- The fixed abutment for a screw that tensions a lift's toothed belt. The M5 screw pulls the foot of an idler's post toward the block.
- Datum: the post's axis in the middle of its travel, on top of a 6 mm steel base.
- The post's foot has a radius of 20 mm and moves up to 4 mm from there toward the block.
- The draw screw lies 6 mm above the base; its head is 5 mm high and bears on the block's far side.
- The base has two M5 threads, 30 mm from the datum and 24 apart, either side of the draw screw.
- Pull: up to 1 kN.
- Room: a controller begins 44.5 mm from the datum, with its case 6 mm to one side of the draw screw's axis and only its 2 mm foot plate and the plate's M4 screw in line, whose head begins 64 mm from the datum and reaches 6 mm above the base; the idler turns 42.5 mm above the base.
- 2,000 a year, indoors.

The job is a short block with three holes, so it is sawn from bright S235 bar, drilled in a jig and zinc plated.

It is 12 mm deep. Centred on the base's threads, it starts 24 mm from the post's axis, exactly where the foot ends its 4 mm of travel. The draw screw's head then ends at 41 mm, 3.5 short of the controller. A ball-ended 4 mm key reaches it at a slant, over the foot plate and its screw's head and beside the case.

The length of 36 mm leaves 6 mm beyond each holding screw's centre. All holes are 5.5 mm, so the draw screw turns freely and threads only into the foot. Between it and each holding screw 6.5 mm of steel remain.

At 15 mm high, an M5 × 20 screw reaches 5 mm into the 6 mm base. The pull acts only 6 mm up and the screws stand 6 mm from the edge it tips over, so 1 kN adds about 500 N to each.

The part in CadQuery (millimetres):

```python
"""Tension block."""

import cadquery as cq

CLEAR = {3: 3.4, 4: 4.5, 5: 5.5, 6: 6.6, 8: 9, 10: 11}
IDLER_FOOT = (40, 12)
TENSION_BLOCK = (36, 12, 15)
TENSION_SCREWS = 24

TENSION_HOLES = [(s * TENSION_SCREWS / 2, 0) for s in (-1, 1)]
DRAW_Z = IDLER_FOOT[1] / 2


def make_tension_block():
    """The abutment of an idler's draw screw.
    The origin lies on the base, midway between its two threads; the post's axis is at y = -30."""
    return (
        cq.Workplane("XY")
        .box(*TENSION_BLOCK, centered=(True, True, False))
        .faces(">Z")
        .workplane(origin=(0, 0, 0))
        .pushPoints(TENSION_HOLES)
        .hole(CLEAR[5])
        .faces("<Y")
        .workplane(origin=(0, 0, DRAW_Z))
        .hole(CLEAR[5])
    )


result = make_tension_block()
```
